A robot's forearm starts with a right-angled corner between the elbow joint and the forearm tube. Their axes cross at the datum.

- On each axis the neighbour's shoulder lies 74 mm from the crossing. It is 116 mm in diameter, and a gap of 0.3 mm must remain there.
- From each shoulder a spigot of Ø104.94 mm reaches 12 mm toward the crossing. It has twelve radial M4 threads, 6.25 mm from the shoulder, the first at 15°. The spigot's end sets the distance.
- A rubber band 1.5 mm thick covers the screws of each seam, flush with the outside.
- Four leads of 2.4 mm pass through and must not chafe.
- Peak moment 195 Nm, in any direction.
- Splashes and cleaning spray; 500 a year; no pattern or mould above €30,000.

A smooth hollow corner is a natural casting. At 500 a year sand casting in A356 keeps the pattern cheap, and a single core forms the whole passage.

The centre line bends at a radius of 61 mm. With a 58 mm outside radius, that leaves 3 mm at the inner corner and just enough straight length at each end for a socket. The wall is 4.5 mm. At 195 Nm a straight tube of this section sees 195,000 / 42,300 mm³ = 4.6 MPa, and the grooved and drilled ring of a socket up to twice that. The inner corner sees the most, because the tight bend moves the neutral axis 36.9 mm inward, to a radius of 24.1 mm: 195,000 x (24.1 - 3) / (1,576 mm² x 36.9 x 3) = 24 MPa. A356 yields at about 80 MPa even without heat treatment, so strength doesn't decide it.

Behind each socket the passage narrows to 100 mm. This leaves a ledge 2.5 mm wide, which is machined so that the spigot's end stops on it and sets the arm's length.

Both sockets are milled to 105 mm with a lead-in, then drilled and countersunk for twelve M4 screws. Each screw carries 195 / (12 x 0.0525) = 310 N in torsion. A groove outside takes the rubber band.

CAD program (build123d, mm):

```python
"""Elbow bend."""

from types import SimpleNamespace as Sizes
from build123d import *

UPPER_OFFSET = 176
FORE_OFFSET = 39
CLEAR = {2: 2.4, 3: 3.4, 4: 4.5, 5: 5.5, 6: 6.6, 8: 9}
SUNK_HEAD = 2.24  # ISO 10642: head over thread diameter
WALL, CROTCH = 3.5, 3  # housing wall, and the blend between barrel and branch
SEAM_GAP = 0.3
BAND_THICK = 1.5
ROTOR_BEARING = Sizes(bore=20, od=32, width=7)  # 6804
WAVE_SPRING = Sizes(od=31.5, bore=25, thick=0.8, fitted=1.2, free=2.5, waves=3, presses=0.15)  # preloads both rotor bearings with 210 N
TUBE_BEARING = Sizes(od=14, flange=16, thick=1, play=0.06)  # in the encoder board, where the tube turns at the output's speed
STAR = Sizes(tip=23.5, root=17, teeth=3, width=5, thick=2, height=6.9)  # height: over the rear carrier
FRICTION_RING = Sizes(od=32, thick=1)
CODE_DISC = Sizes(od=30, thick=3.5, track=11.2, chip=1, gap=0.4, screws=(135, 225), screw_z=1.5, screw_length=8)  # the output encoder: two magnetic tracks on a steel hub
CODE_DISC.boss = CODE_DISC.chip + CODE_DISC.gap - TUBE_BEARING.thick
BOARD = 1.6
BOARD_SPACER = 2


def module(**given):
    """One joint size, with the heights of its stack worked out from the output face upward."""
    s = Sizes(**given)
    s.face = -s.out
    s.groove = s.r - BAND_THICK
    s.spigot = s.groove - s.socket_wall
    s.inner = s.r - WALL
    s.bore = s.motor.od / 2  # carries bearing case, front carrier and stator
    s.bearing_z = s.face + s.clamp
    s.shoulder = s.bearing_z + s.bearing.width + s.m + 1
    s.cup_z = s.bearing_z + s.bearing.width + s.hub_collar
    s.spline_z = s.cup_z + s.gear.cup
    s.front_z = s.spline_z + s.gear.width
    s.stack_z = s.front_z + s.front_plate + s.winding_gap + s.motor.ends
    s.stack_top = s.stack_z + s.motor.stack
    s.step = s.bore - s.motor.rim + 0.4
    s.rear_bearing_z = s.stack_top + s.motor.ends - 2.2
    s.rear_z = s.stack_top + s.motor.ends + 2.7
    s.deck = s.rear_bearing_z + ROTOR_BEARING.width + WAVE_SPRING.fitted + 1  # top of the rear carrier
    s.board_top = s.deck + BOARD_SPACER + BOARD
    s.star_z = s.deck + STAR.height
    s.nut_z = s.star_z + STAR.thick + FRICTION_RING.thick + (s.spring.count - 1) * s.spring.thick + s.spring.fitted
    s.plate_z = s.board_top + s.plate_post
    s.disc_z = s.plate_z - BOARD - CODE_DISC.chip - CODE_DISC.gap - CODE_DISC.thick
    s.tube_z, s.hub_top, s.tube_top = s.bearing_z + 5, s.cup_z + 3, s.plate_z + 0.3
    return s


MEDIUM = module(
    name="Medium", r=58, out=63, band=12, rim=63, lid_top=69, lid_edge=11, socket_wall=4, seam=(12, 4, 10), drive=(140, 195, 180),
    lid_screws={60: 23, 180: 18, 300: 23}, lid_screw_r=46, carrier_r=51, carrier_screw_r=46, post_r=38, board_r=50, lead_r=36.05, lead_pitch=6.5, plate_post=17,
    m=4, clamp=7, clamp_r=49.5, clamp_screw=30, hub_collar=5.3, hub_lip=3.5, flange=(23.5, 6, 25), web=5, front_plate=3, winding_gap=1.2, stack_pin=18,
    spline_screw=("ISO10642", 20, 16), cup_screw=(6, 20), spring=Sizes(count=1, thick=0.8, free=1.85, fitted=1.25, newtons=630),
    bearing=Sizes(bore=60, od=90, width=13, pitch=74.2, roller=4.9, kn=24.3, grams=(173, 127)), seal=Sizes(bore=70, od=78, width=5),
    gear=Sizes(size=25, od=85, width=10, pcd=75, pd=63.5, cup=21.8, boss=40, bore=20, boss_pcd=30, boss_height=5.5, rated=87, average=140, peak=204, shock=369, grams=(210, 84, 126)),
    motor=Sizes(od=85, stack=23, ends=5.5, gap_d=63, bore=51, rim=2.2, slots=18, poles=20, torque=(2.2, 7), per_amp=0.135, amps=21, rpm=3200, grams=(291, 180, 191)),
    lead=Sizes(d=3.8, plug=30, notch=(41.8, 201), way=((36.8, 201), (47.5, 200), (43.5, 225))))
MEDIUM.branch = UPPER_OFFSET - FORE_OFFSET - MEDIUM.out
DOWN = (Align.CENTER, Align.CENTER, Align.MAX)
ALONG_X = Rot(0, 90, 0)


def frame(origin, x, z):
    return Plane(origin, x, z).location


def outline(*corners):
    """A face through corners (u, v); a third number chamfers that corner."""
    points = []
    for before, here, after in zip(corners[-1:] + corners[:-1], corners, corners[1:] + corners[:1]):
        p = Vector(here[:2])
        points += [p + (Vector(q[:2]) - p).normalized() * here[2] for q in (before, after)] if len(here) > 2 else [p]
    face = Face(Wire.make_polygon(points))
    return face if face.normal_at().Z > 0 else Face(Wire.make_polygon(points[::-1]))


def half_section(*corners):
    """The sketch (radius, z) of a turned piece."""
    return Plane.XZ * outline(*corners)


def ring_section(inner, outer, low, high):
    return half_section((inner, low), (outer, low), (outer, high), (inner, high))


def circle_of(r, z, angles, start=0):
    """Places on a circle, facing +z: at the given angles, or so many evenly spaced."""
    angles = [start + 360 * k / angles for k in range(angles)] if isinstance(angles, int) else angles
    return [Rot(0, 0, a) * Pos(r, 0, z) for a in angles]


def radial(r, z, angles, start=0):
    return [p * ALONG_X for p in circle_of(r, z, angles, start)]


def hole_form(*steps):
    """A hole that goes down from z = 0 through steps (diameter, depth)."""
    end = [(0, -steps[-1][1])] if steps[-1][0] else []
    return Solid.revolve(half_section((0, -steps[0][1]), *[(d / 2, -z) for d, z in steps], *end), 360, Axis.Z)


def countersunk(m, depth, below=0):
    head = SUNK_HEAD * m + 2 * below
    return hole_form((head, 0), (CLEAR[m], (head - CLEAR[m]) / 2), (CLEAR[m], depth))


def holes(form, places):
    with Locations(*places):
        add(form, mode=Mode.SUBTRACT)


def seam_screws(s):
    """A seam's radial screws. Its frame lies on the face that the spigot stands on, and z points into the socket."""
    return radial(s.groove, s.band / 2 + 0.25, s.seam[0], 180 / s.seam[0])


def cut_socket(s, seam):
    """The socket of a seam: band groove, bore with a lead-in, and countersunk radial holes."""
    axis = Axis(seam.position, seam.z_axis.direction)
    revolve(seam * ring_section(s.groove, s.r + 1, 0, s.band), axis, mode=Mode.SUBTRACT)
    revolve(seam * half_section((0, 0), (s.spigot + 0.4 + SEAM_GAP, 0), (s.spigot, SEAM_GAP + 0.4), (s.spigot, s.band), (0, s.band)), axis, mode=Mode.SUBTRACT)
    holes(countersunk(s.seam[1], s.socket_wall + 1, 0.1), [seam * p for p in seam_screws(s)])


ELBOW_BEND = MEDIUM.r + CROTCH
ELBOW_SEAMS = (frame((0, MEDIUM.branch, 0), (0, 0, 1), (0, -1, 0)), frame((MEDIUM.branch, 0, 0), (0, 0, 1), (-1, 0, 0)))


def elbow_body(r, reach):
    """A quarter bend about the corner of the x and y axes, with straight ends."""
    with BuildPart() as body:
        with BuildLine():
            FilletPolyline((0, reach), (0, 0), (reach, 0), radius=ELBOW_BEND)
        with BuildSketch(Plane.XZ.offset(-reach)):
            Circle(r)
        sweep()
    return body.part


def elbow_room(past):
    """The cored way through the bend, which narrows behind each socket and runs so far past its mouth."""
    s = MEDIUM
    way = elbow_body(s.r - 4.5, ELBOW_BEND + 0.5)
    with BuildPart() as room:
        add(way)
        for seam in ELBOW_SEAMS:
            revolve(seam * ring_section(s.spigot - 2.5, s.r, s.band - 1, s.band + 3), Axis(seam.position, seam.z_axis.direction), mode=Mode.SUBTRACT)
            with Locations(seam * Pos(0, 0, s.band + 2)):
                Cylinder(s.spigot - 2.5, s.band + 2 + past, align=DOWN)
    return room.part


s = MEDIUM
outside, room = elbow_body(s.r, s.branch - SEAM_GAP), elbow_room(1)
with BuildPart() as bend:
    add(outside)
    add(room, mode=Mode.SUBTRACT)
    for seam in ELBOW_SEAMS:
        cut_socket(s, seam)

result = bend.part
```
